Needed: 3,000 a year of the ring that moves four chuck jaws together. It must hold them when the key is released.

Heights run from the chuck's front face, minus toward the spindle. The ring turns on a 71.98 h6 hub between z −20 and −37, in a cavity 128 across with its floor at −15.8. A ring 73 to 89 across backs it at −33.5.

Each jaw has eight crescent teeth, 3.8 thick at 8 mm pitch, reaching down from −15.5 to −20. Their flanks are curved to 36 and 64 mm radius. A jaw loads them with 8.8 kN and travels 39.5 mm.

Behind, two 10-tooth bevel pinions lie radially, axes at z −45: module 2.5 at radius 62.5, faces from radius 45, 30° pressure angle, ratio 5 to 1. One is driven with 100 N m. Clockwise on the key closes the jaws. Grease, some chips and coolant; 4000 rpm.

The jaw pitch sets a single-start spiral of 8 mm lead. Its lead angle stays under 2 degrees, so it cannot be driven back by the jaws. The land is 4 mm wide, leaving 0.2 mm of play beside a 3.8 mm tooth. If one tooth takes 8.8 kN, the land's root sees about 430 MPa.

The land's middle runs from radius 39 to 61 mm, so its flanks stay between the two curvatures of the jaw teeth. Both ends are round, to lead into the teeth.

The 50 bevel teeth behind have straight 30 degree flanks, cut by one 60 degree cutter, with 0.8 mm root radii. At the rim 8.7 mm of web remains between their roots and the spiral's floor.

The ring is 127 mm across with 0.05 mm end play on each side. Flanks this loaded need a hard case on a tough core, so it is 20MnCr5, forged as a ring, turned, milled, case hardened and finished.

With a round rim the ring is out of balance: the spiral stops short of a third full turn, which leaves one side about 550 g mm heavy and pulls with some 96 N at 4000 rpm. The ring turns within the chuck, so balancing the chuck's body cannot cancel this at every jaw setting. The ring is therefore balanced by itself: its rim is cut back by 1 mm on the heavy side, over its full height and 100 degrees of its girth, centred 170 degrees anticlockwise from the spiral's inner end as seen from the front. Less the tooth gaps the rim is 11.4 mm high on average, so this takes away 11.4 × 1 × 63² × 2 sin 50° × 0.00785 = about 545 g mm. That leaves radius 62.5 there, which still covers the pinions' teeth and clears the spiral. Under 10 g mm remains, or 2 N.

The part in CadQuery (millimetres):

```python
"""Scroll."""

import cadquery as cq
from math import cos, pi, radians, sin, tan

EDGE = 0.5  # broken edges
SEAM_Z = -45  # the joint of the two bodies, and the height of the pinions' axis
HUB_R = 36  # the scroll's journal
CAVITY_R = 64
CAVITY_Z = -15.8
THRUST_Z = -33.5
SLOT_FLOOR = -20.5
PINION_ANGLE = 135
MODULE, PINION_TEETH, SCROLL_TEETH = 2.5, 10, 50  # full key torque puts 2800 MPa on the flanks, which dent from 4000
PRESSURE_ANGLE = 30  # stout teeth, and one 60 degree cutter forms the scroll's flanks
SHIFT, BACKLASH = 0.1, 0.08
SCROLL_ADDENDUM = 0.75
ROOT_R = 0.8  # in the scroll's gaps
HEEL = MODULE * SCROLL_TEETH / 2
TOE = 45
PITCH_R = MODULE * PINION_TEETH / 2
SCROLL_TIP_SLOPE = (PITCH_R - SCROLL_ADDENDUM * MODULE) / HEEL
SCROLL_VEE_SLOPE = (PITCH_R + (SHIFT + (pi / 4 + BACKLASH / 2) / tan(radians(PRESSURE_ANGLE))) * MODULE) / HEEL  # where a gap's flanks would meet
SCROLL_R = CAVITY_R - 0.5
BALANCE_R, BALANCE_ANGLE, BALANCE_ARC = HEEL, 170, 100  # the rim is cut back on its heavy side, as the spiral stops short of a full turn; degrees
END_PLAY = 0.05  # at each side
SCROLL_FRONT, SCROLL_BACK = CAVITY_Z - END_PLAY, THRUST_Z + END_PLAY
LEAD, LAND_W = 8, 4  # one start, growing anticlockwise: a key turned clockwise closes the jaws; under 2 degrees, so it locks
SPIRAL_START, SPIRAL_SWEEP, SPIRAL_ARC = 39, 1000, 40  # the land's middle radius at its start; degrees


def polar(r, angle):
    return r * cos(radians(angle)), r * sin(radians(angle))


def turned(outline):
    """A body of revolution about z, from its (r, z) corners."""
    return cq.Workplane("XZ").polyline(outline).close().revolve(360, (0, 0, 0), (0, 1, 0))


def spiral(angle, offset=0):
    """A point on the land's middle line, or offset outward from it."""
    return polar(SPIRAL_START + LEAD * angle / 360 + offset, angle)


def scroll_gap(r):
    """The section of a tooth gap at radius r: its flanks run to the cones' apex on the chuck's axis."""
    vee, mouth = SCROLL_VEE_SLOPE * r, SCROLL_TIP_SLOPE * r - 0.2
    half = (vee - mouth) * tan(radians(PRESSURE_ANGLE))
    root = vee - ROOT_R / sin(radians(PRESSURE_ANGLE))  # centre of the root's arc
    x, y = polar(ROOT_R, PRESSURE_ANGLE)
    return (
        cq.Workplane(cq.Plane((r, 0, SEAM_Z), (0, 1, 0), (1, 0, 0)))
        .moveTo(-half, mouth)
        .lineTo(-x, root + y)
        .threePointArc((0, root + ROOT_R), (x, root + y))
        .lineTo(half, mouth)
        .close()
        .val()
    )


toe, heel = (SEAM_Z + SCROLL_TIP_SLOPE * r for r in (TOE, SCROLL_R))
gap = cq.Solid.makeLoft([scroll_gap(TOE - 1), scroll_gap(SCROLL_R + 1)], True)
scroll = turned([
    (HUB_R + EDGE, SLOT_FLOOR), (HUB_R, SLOT_FLOOR - EDGE), (HUB_R, SCROLL_BACK + EDGE), (HUB_R + EDGE, SCROLL_BACK),
    (TOE, SCROLL_BACK), (TOE, toe), (SCROLL_R, heel), (SCROLL_R, SLOT_FLOOR)])

# Balancing relief in the rim
start, end = BALANCE_ANGLE - BALANCE_ARC / 2, BALANCE_ANGLE + BALANCE_ARC / 2
relief = (
    cq.Workplane("XY", origin=(0, 0, toe))
    .moveTo(*polar(BALANCE_R, start))
    .threePointArc(polar(BALANCE_R, BALANCE_ANGLE), polar(BALANCE_R, end))
    .lineTo(*polar(SCROLL_R + 1, end))
    .threePointArc(polar(SCROLL_R + 1, BALANCE_ANGLE), polar(SCROLL_R + 1, start))
    .close()
    .extrude(SCROLL_FRONT - toe)
)
scroll = scroll.cut(relief)

# Bevel teeth
gaps = (
    cq.Workplane("XY")
    .polarArray(0, PINION_ANGLE, 360, SCROLL_TEETH)
    .eachpoint(lambda loc: gap.moved(loc))
)
scroll = scroll.cut(gaps)

# The spiral land, with round ends that lead into the jaws' teeth
land = cq.Workplane("XY", origin=(0, 0, SLOT_FLOOR)).moveTo(*spiral(0, -LAND_W / 2))
for a in range(0, SPIRAL_SWEEP, SPIRAL_ARC):
    land = land.threePointArc(spiral(a + SPIRAL_ARC / 2, -LAND_W / 2), spiral(a + SPIRAL_ARC, -LAND_W / 2))
x, y = spiral(SPIRAL_SWEEP)
dx, dy = polar(LAND_W / 2, SPIRAL_SWEEP + 90)
land = land.threePointArc((x + dx, y + dy), spiral(SPIRAL_SWEEP, LAND_W / 2))
for a in range(SPIRAL_SWEEP, 0, -SPIRAL_ARC):
    land = land.threePointArc(spiral(a - SPIRAL_ARC / 2, LAND_W / 2), spiral(a - SPIRAL_ARC, LAND_W / 2))
land = (
    land.threePointArc((SPIRAL_START, -LAND_W / 2), spiral(0, -LAND_W / 2))
    .close()
    .extrude(SCROLL_FRONT - SLOT_FLOOR)
)

result = scroll.union(land)
```
